- Moving contact of a bypass contactor: it joins two fixed contacts and carries 410 A for days.
- Datum: axis of the plastic stem it slides on; x across, y along the current, in mm.
- Stem: 8 diameter. A coil spring of 12.8 outside diameter presses on the rear face with up to 133 N. A stop 28 × 3, along x, meets the front face at the centre.
- Contact tips, 24 × 12 × 2 (x by y), are brazed to the front face at y = ±19.
- Guide ribs stand at |x| = 18.3, from |y| = 5.7 to 7.3, and must keep it from turning.
- Steel arc plates surround its ends: their inner edges are at |x| = 16 from |y| = 14.5, and they close beyond |y| = 28. Keep about 3 from them.
- It travels 3.3 along the stem's axis.
- Surroundings: hot, with arcs in a fault.
- Yearly: 9,000.

Current and brazing both point to copper. A 5 mm blank, pierced and cut in one stroke, needs no further shaping. It is silver plated after the tips are brazed on.

The ends are 26 mm wide: 410 / (26 × 5) = 3.2 A/mm², with 3 mm left to the arc plates on each side. They stop at y = ±26, just past the tips.

Round the stem the 8.2 mm hole would leave only 17.8 mm of that width. The middle therefore widens to 36 mm, which leaves 27.8 mm, or 2.9 A/mm². The same wide part runs between the guide ribs with 0.3 mm of play a side and keeps the bridge square.

The spring bends it little. If the tips touch only at their outer edges, the stress beside the hole is 66.5 N × 25 mm / 116 mm³ = 14 MPa, low even for copper softened by brazing. Corners are rounded to 2.5 mm, so that no sharp point draws an arc.

The part in FreeCAD (millimetres):

```python
"""Contact bridge."""

import FreeCAD as App
import Part
from FreeCAD import Vector

BAR_T = 5
BRIDGE_SIDE = [(18, 8.5), (13, 12.5), (13, 26)]
STEM = 8
BRIDGE_HOLE = STEM + 0.2


def mirrored(half):
    """A whole outline from its right half."""
    return half + [(-x, y) for x, y in reversed(half) if x]


def bridge_outline():
    """Wide at the stem; the narrow ends reach into the arc plates."""
    return mirrored([(x, -h) for x, h in reversed(BRIDGE_SIDE)] + BRIDGE_SIDE)


points = [Vector(x, y, 0) for x, y in bridge_outline()]
blank = Part.Face(Part.makePolygon(points + points[:1]))
bridge = blank.extrude(Vector(0, 0, BAR_T))
corners = [e for e in bridge.Edges if abs(e.CenterOfMass.z - BAR_T / 2) < 1e-6]
bridge = bridge.makeFillet(BAR_T / 2, corners)
bridge = bridge.cut(Part.makeCylinder(BRIDGE_HOLE / 2, BAR_T))

result = bridge
Part.show(result)
```
